A screwed vacuum fitting seals against its tool plate with a small rubber ring. Tightening would crush that rubber, so we need a hard stop around it.

Take the fitting's shoulder as z = 0. It is flat out to 7.7 mm diameter. The plate above has a flat seat 8.5 mm across. Both are 6061-T6 aluminium, yield 240 MPa. The rubber is 6.1 mm outside and lies from z = 0 to z = 1.3 when free. It will be bonded into your part, and must stand 0.1 mm proud at each face before tightening.

The clamp load is 1,000 N dry and up to 1,500 N with oily threads. Neither aluminium face may yield. Stay within 8 mm outside diameter, so that a spanner passes. Expect indoor air, light oil and some damp. Quantity: 50,000 a year.

The rubber's height fixes the stop: 1.3 mm less 0.1 mm at each face leaves 1.1 mm. The free choice is how much face to give the aluminium.

The outside is 7.5 mm at its widest and the bore 6.1 mm. The foot, 7.4 mm across, bears on 13.8 mm², so 1,500 N gives 109 MPa on the shoulder. The top is narrower because of the rounded rim and its 0.2 mm edge blend. About 6.5 mm² remains, which gives 230 MPa on the plate when oily and 154 MPa dry. That is under yield, but with little to spare in the oily case.

C10C steel forms cold from wire in a closed die, which suits 50,000 rings a year. The die parts on the widest line, 0.3 mm above the foot, where a 0.05 mm step is allowed. The rim curves away from that line on both sides, so the ring leaves the die. The bore is pierced, and zinc plating guards against damp.

CAD program (build123d, mm):

```python
"""Support ring."""

from build123d import *

RING_H = 1.3
RING_D = 6.1  # the bond
BEAD = 0.1  # it stands this proud of each face of the steel
SUPPORT_D = 7.5
SUPPORT_FOOT_D = 7.4
SUPPORT_TOP_D = 7
SUPPORT_SEAM_Z = 0.4  # its widest line
SUPPORT_SEAM_W = 0.05  # the step there
SUPPORT_RIM_R = 1.8
SUPPORT_EDGE_R = 0.2
SUPPORT_TOP_Z = RING_H - BEAD


def corners(section, *points):
    """The corners of a section that lie at these (radius, height) points."""
    return [section.vertices().sort_by_distance((r, z, 0))[0] for r, z in points]


seam, crown = (SUPPORT_D / 2, SUPPORT_SEAM_Z), (SUPPORT_D / 2 - SUPPORT_SEAM_W, SUPPORT_SEAM_Z)
foot, top = (SUPPORT_FOOT_D / 2, BEAD), (SUPPORT_TOP_D / 2, SUPPORT_TOP_Z)
with BuildPart() as support:
    with BuildSketch(Plane.XZ) as section:  # two flat stop faces and a rounded rim
        with BuildLine():
            Polyline(top, (0, SUPPORT_TOP_Z), (0, BEAD), foot)
            RadiusArc(foot, seam, -SUPPORT_RIM_R)
            Line(seam, crown)
            RadiusArc(crown, top, -SUPPORT_RIM_R)
        make_face()
        fillet(corners(section, top), SUPPORT_EDGE_R)
    revolve(axis=Axis.Z)
    Hole(RING_D / 2)

result = support.part
```
